In an induction meter, the current coils' flux also drags on the disk, so the meter reads low at high current. We want a magnetic bridge between the two current poles that diverts some flux at low current and proportionally less from about 4 A up to 10 A, at 60 Hz.

Datum: the pole faces. The poles are 12 mm wide and 8 mm deep, with 15 mm between them. The coil formers end 5.9 mm below the faces, and the bridge can rest there. The disk runs 1.0 mm above the faces. The two coils aid each other, with 32 turns in all. The bridge is bonded in place. Design one piece of it: five go to each of 4,000 cores, 20,000 a year.

The bridge must saturate within the working range, so it is electrical steel with a small fixed gap at each end. Each piece is 14.8 mm long, which leaves 0.1 mm a side between the poles.

At 4 A the peak is 4 x 1.414 x 32 = 181 ampere-turns. Over 0.2 mm of gap that gives about 1.1 T, where the iron begins to flatten. At 10 A the gaps alone would allow 2.8 T, far more than the steel can carry, so the diverted share falls.

Thin sheets limit eddy currents at 60 Hz. I use 0.5 mm stock, phosphated to insulate one sheet from the next; five make 2.5 mm and fit below the pole faces. The 8 mm width matches the poles' depth. At 20,000 a year a plain blanking die pays, and the corners have a 0.5 mm radius.

The model, in OpenSCAD:

```openscad
// Overload shunt. A pile bridges the current poles between paper shims. It saturates from 4 A, and the flux that it gives up offsets the poles' own drag.
// This is one sheet, with its underside on z = 0; the lowest sheet's underside lies 5.9 below the pole faces.

$fn = 96;

LAMINATIONS = 16;
LAMINATION_T = 0.5;
LEG_W = 12;
STACK = LAMINATIONS * LAMINATION_T;
LEG_Y = 13.5;
OVERLOAD_GAP = 0.1;
CORNER_R = 0.5;

half = LEG_Y - LEG_W / 2 - OVERLOAD_GAP;

linear_extrude(LAMINATION_T)
    offset(r = CORNER_R)
        square([2 * (half - CORNER_R), STACK - 2 * CORNER_R], center = true);
```
